The door of a switchgear enclosure carries small gear on its inside, on two upright supports that also stiffen its long edges. Positions are from the middle of the door's flat inside face.
- Gear: up to 300 N, or 300 N / 2 = 150 N on each support. It is fixed by tapping screws that need 4.2 mm holes, 253 mm out, at 25 mm pitch.
- The door's foam seal begins 278 mm out.
- A lock sits 249 mm out on one side, at mid height. Its nut is 27 mm across flats and is tightened after the support is in place.
- Latch guides of 14 mm diameter stand at heights of ±442 mm, and latch rods run 24 mm off the door.
- The same part must fit both sides.
- 40,000 a year.

One section along the whole length suits roll forming, so I take 1.2 mm DC01 strip and bend it to a Z. The foot lies on the door and points outwards, where it ends 2 mm short of the seal. It gives room for spot welds. The web lifts the upper flange to 13 mm, which leaves 11.8 mm behind it for screw ends and stays well below the latch rods.

The flange has a row of 4.2 mm holes at 25 mm pitch. At 770 mm long, the rail ends 50 mm short of the latch guides.

The lock's nut stands right where web and flange would run, so both are cut away over 80 mm at mid height. That leaves about 24 mm above and below the nut for a spanner. A strip of the foot 9.6 mm wide runs on past it and keeps the rail in one piece. The notch is central, so one part fits both sides.

CAD program (OpenSCAD, mm):

```openscad
// Upright rail, lying along x, with x = 0 at the door's mid height.
// z = 0 is the door's inside face. y = 0 is the middle of the web,
// 264 mm out from the door's middle, and +y points towards that middle.

$fn = 96;

RAIL_T = 1.2;
RAIL_FOOT = 12;
RAIL_H = 13;
RAIL_TOP = 18;
UPRIGHT = 770;
RAIL_GAP = 80;
RAIL_HOLE = 4.2;
RAIL_ROW = 11;
RAIL_PITCH = 25;
eps = 0.01;

function arc(c, r, from, to, n = $fn / 4) =
    [for (i = [0:n]) let (a = from + (to - from) * i / n) c + r * [cos(a), sin(a)]];

function rail_holes(length, gap) =
    let (n = floor(length / (2 * RAIL_PITCH)))
    [for (i = [-n:n]) if (abs(i) * RAIL_PITCH >= gap / 2) i * RAIL_PITCH];

// The inside radius of each bend is one thickness.
module rail_section(t) {
    inner = t;
    outer = 2 * t;
    low = [t / 2 - outer, outer];
    high = [outer - t / 2, RAIL_H - outer];

    polygon(concat(
        [[-RAIL_FOOT, 0]],
        arc(low, outer, -90, 0),
        arc(high, inner, 180, 90),
        [[RAIL_TOP, RAIL_H - t], [RAIL_TOP, RAIL_H]],
        arc(high, outer, 90, 180),
        arc(low, inner, 0, -90),
        [[-RAIL_FOOT, t]]
    ));
}

module rail(length, gap) {
    difference() {
        rotate([90, 0, 90])
            linear_extrude(length, center = true)
                rail_section(RAIL_T);

        for (x = rail_holes(length, gap))
            translate([x, RAIL_ROW, 0])
                cylinder(d = RAIL_HOLE, h = RAIL_H + eps);

        if (gap > 0) // room for the lock
            translate([-gap / 2, -2 * RAIL_T, -eps])
                cube([gap, 2 * RAIL_TOP, RAIL_H + 2 * eps]);
    }
}

rail(UPRIGHT, RAIL_GAP);
```
